- Stands a thin mast, with a compass and satellite receiver on top, on a drone's upper deck.
- Datum: the deck's top face, midway between two screw holes 31 mm apart.
- Below the holes, through the 3 mm deck, are M3 threads 7 mm deep in an arm root. The same screws hold that root to the deck.
- Mast: carbon tube, 10 mm outside, 8 mm bore, upright on the datum. Its lower end is 7 mm above the deck. A 2.1 mm hole in its side, 13 mm above that end, faces along the line of the screws, toward the drone's tail.
- A lead with a 6.3 mm wide plug comes down the bore and on through the deck.
- A cover's wall stands 9 mm inboard.
- The mast with its head weighs about 0.1 kg. It must not turn, or the compass reads wrong.
- 200 a year.

Heading matters more than strength here, so the rod is located as well as held. It is bonded in a seat 20 mm deep, and a dog-point M3 screw, 20 mm above the deck, enters the hole in its side. The mast can then go into the foot at one heading only. The foot itself needs the same care: with both sides of its base alike, it would also bolt down back to front, which puts the compass 180° out. So the base's outboard side (-Y) reaches 12 mm from the datum, and its inboard side only 8; turned round, it would stand 3 mm past the face of the cover's wall, and the cover could not go on.

The foot is milled from 6061, nearly all of it from above, with the set screw's hole from the end. Its base is 44 x 20 mm with round corners and 7 mm thick, and the right way round it clears the cover's wall by 1 mm. Two M3 x 14 screws pass through base and deck and engage 4 mm of the arm root's thread.

The post is 16 mm in diameter and 27 mm high. That leaves 3 mm of wall round the rod for the set screw's thread. Below the seat an 8 mm hole carries on the rod's bore, so the plug passes, and its lower edge is bevelled to spare the lead.

The model, in build123d:

```python
"""Mast foot."""

from build123d import *

M3 = 3
M3_CLEAR = 3.4
SEAT_PLAY = 0.05  # tube seats are bored so much over the tube
LEAD_IN = 0.4
FORK_SCREWS = [(x, y) for x in (-14.5, -30) for y in (-15.5, 15.5)]
FOOT_L, FOOT_T, FOOT_POST_D, FOOT_H, FOOT_SEAT, FOOT_SCREW_Z = 44, 7, 16, 27, 7, 20
FOOT_IN, FOOT_OUT = 8, 12  # the base's reach inboard and outboard; turned round, it keeps the cover off
ROD_D = 10
MAST_WIRE_WAY = 8
UP = (Align.CENTER, Align.CENTER, Align.MIN)


def outline(*corners):
    """A polygon; a third number rounds that corner."""
    with BuildSketch() as sketch:
        with BuildLine():
            Polyline([c[:2] for c in corners], close=True)
        make_face()
        for c in corners:
            if len(c) > 2:
                fillet(sketch.vertices().sort_by_distance((c[0], c[1], 0))[0], c[2])
    return sketch.sketch


def turned(*profile):
    """A solid of revolution about z, from (radius, z) corners."""
    with BuildPart() as part:
        with BuildSketch(Plane.XZ):
            add(outline(*profile))
        revolve(axis=Axis.Z)
    return part.part


def tube_seat(d, depth):
    """A bore for a tube, down from z = 0, with its lead-in."""
    r = (d + SEAT_PLAY) / 2
    return turned((0, 0), (r + LEAD_IN, 0), (r, -LEAD_IN), (r, -depth), (0, -depth))


FOOT_SCREWS = [(y, 0) for _, y in FORK_SCREWS[:2]]

with BuildPart() as foot:
    with BuildSketch():
        with Locations((0, (FOOT_IN - FOOT_OUT) / 2)):
            RectangleRounded(FOOT_L, FOOT_IN + FOOT_OUT, FOOT_IN)
        with Locations(*FOOT_SCREWS):
            Circle(M3_CLEAR / 2, mode=Mode.SUBTRACT)
    extrude(amount=FOOT_T)
    Cylinder(FOOT_POST_D / 2, FOOT_H, align=UP)
    with Locations((0, 0, FOOT_H)):
        add(tube_seat(ROD_D, FOOT_H - FOOT_SEAT), mode=Mode.SUBTRACT)
        Hole(MAST_WIRE_WAY / 2)
    add(turned((0, 0), (MAST_WIRE_WAY / 2 + LEAD_IN, 0), (MAST_WIRE_WAY / 2, LEAD_IN), (0, LEAD_IN)), mode=Mode.SUBTRACT)
    with Locations(Location((0, 0, FOOT_SCREW_Z), (0, 90, 0))):
        Cylinder(M3 / 2, FOOT_POST_D, align=UP, mode=Mode.SUBTRACT)

result = foot.part
```
